A robot's laser scanner looks out through a long slot in the front skirt. Without a lining, people would look straight into the chassis. The lining is to form the slot's floor and back wall.

Datum: floor under the robot's centre, y forward, z up, mm.

- Skirt: inside radius 255; slot from z 86 to 122, 57° to each side of the front.
- Scanner: hangs from above on the axis x 0, y 202. Its round head tapers from 54 across at z 107.5 to 46 at z 71.5, and is tilted a degree or so for levelling. It must not touch.
- Fixing points: two M4 posts with end faces at y 137, x ±112, z 106.
- Castor fittings below reach z 72.
- Dust and wiping, no other load.
- 40 a year.

Floor and back wall meet along a straight line, so one bend in one sheet makes both. With only dust and wiping to bear, 1.5 mm 5052 is enough; it is laser-cut, folded once and painted white.

The floor lies from z 84 to 85.5, just under the slot's lower edge, so it can't be seen edge-on or cut into the view. Its front follows a 254 mm radius and leaves 1 mm to the skirt. It is 416 mm wide, nearly the full slot.

The scanner's head reaches below this floor, so it passes through a 58 mm hole. At that height the head is about 49 mm across, which leaves 4.4 mm all round for levelling.

The back wall rises to z 121, 1 mm below the slot's upper edge. It rests against the two posts and is held by two screws from the front, through 4.5 mm holes.

The part in build123d (millimetres):

```python
"""Laser apron."""

import math
from functools import cache
from build123d import *

WALL = 3  # all formed and rolled covers
BASE_R = 270
SKIRT_R = 258
SLOT_Z1 = 122
FRAME_Y = 122
LASER_Y = 202
APRON_Y = 137
APRON_T = 1.5
APRON_Z = 84
CLEAR = {3: 3.4, 4: 4.5, 5: 5.5, 6: 6.6, 8: 9}
UP = (0, 0, 1)
FORE = (0, 1, 0)
UNDER = (Align.CENTER, Align.CENTER, Align.MAX)
SIDES = (1, -1)  # right, left; or front, rear


def at(x, y, z, way=UP):
    """A place whose z axis points the given way and whose x axis is level."""
    way = Vector(way)
    return Location(Plane((x, y, z), (1, 0, 0) if abs(way.Z) > 0.999 else Vector(UP).cross(way), way))


def sunk(places, depth):
    return [p * Pos(0, 0, -depth) for p in places]


def grid(place, x, y):
    return [place * Pos(i * x / 2, j * y / 2) for i in SIDES for j in (SIDES if y else (0,))]


APRON_POSTS = grid(at(0, FRAME_Y, APRON_Z + 22, FORE), 224, 0)
APRON_SCREWS = sunk(APRON_POSTS, FRAME_Y - APRON_Y - APRON_T)


def outline(*corners):
    """A polygon; a corner's third number is its radius."""
    with BuildSketch() as sketch:
        area = sum(a[0] * b[1] - a[1] * b[0] for a, b in zip(corners, corners[1:] + corners[:1]))
        Polygon(*[c[:2] for c in corners][:: 1 if area > 0 else -1], align=None)
        for x, y, radius in (c for c in corners if len(c) > 2):
            fillet(sketch.vertices().sort_by_distance((x, y, 0))[0], radius)
    return sketch.sketch


def both_sides(*corners):
    """The outline that has these corners on the right and their mirror images on the left."""
    return outline(*corners, *[(-c[0], *c[1:]) for c in corners[::-1]])


def drill(d, places, depth=30):
    """Holes that run in from the given places."""
    with Locations(*sunk(places, -1)):
        Cylinder(d / 2, depth + 1, align=UNDER, mode=Mode.SUBTRACT)


def flange(sheet, t, edge, toward, width, length, angle=90, radius=None, corner=3):
    """Bends a leg off a sheet that lies from z = 0 to t on its plane, and gives the leg's plane, whose y runs out from the bend.
    edge: the middle of the bend's start; toward: the way out of the sheet, in degrees; a positive angle folds up."""
    radius = radius or t
    root = Location(sheet) * Pos(*edge) * Rot(0, 0, toward - 90)
    pivot = t + radius if angle > 0 else -radius
    section = Plane(root * Pos(0, 0, t / 2) * Rot(90, 0, 0))
    with BuildSketch(section) as sketch:
        Rectangle(width, t)
    revolve(sketch.sketch, Axis((root * Pos(0, 0, pivot)).position, Plane(root).x_dir * math.copysign(1, angle)), abs(angle))
    leg = Plane(root * Pos(0, 0, pivot) * Rot(angle, 0, 0) * Pos(0, 0, -pivot))
    with BuildSketch(leg) as sketch:
        add(both_sides((width / 2, 0), (width / 2, length, corner) if corner else (width / 2, length)))
    extrude(sketch.sketch, t, leg.z_dir)
    return leg


@cache
def make_laser_apron():
    """Floor and back wall of the laser slot."""
    t, sheet = APRON_T, Plane.XY.offset(APRON_Z)
    with BuildPart() as apron:
        with BuildSketch(sheet):
            Circle(SKIRT_R - WALL - 1)
            add(both_sides((208, APRON_Y + 2 * t), (208, BASE_R)), mode=Mode.INTERSECT)
            with Locations((0, LASER_Y)):
                Circle(29, mode=Mode.SUBTRACT)
        extrude(amount=t, dir=UP)
        flange(sheet, t, (0, APRON_Y + 2 * t), -90, 416, SLOT_Z1 - 1 - APRON_Z - 2 * t)
        drill(CLEAR[4], APRON_SCREWS, 4)
    return apron.part


result = make_laser_apron()
```
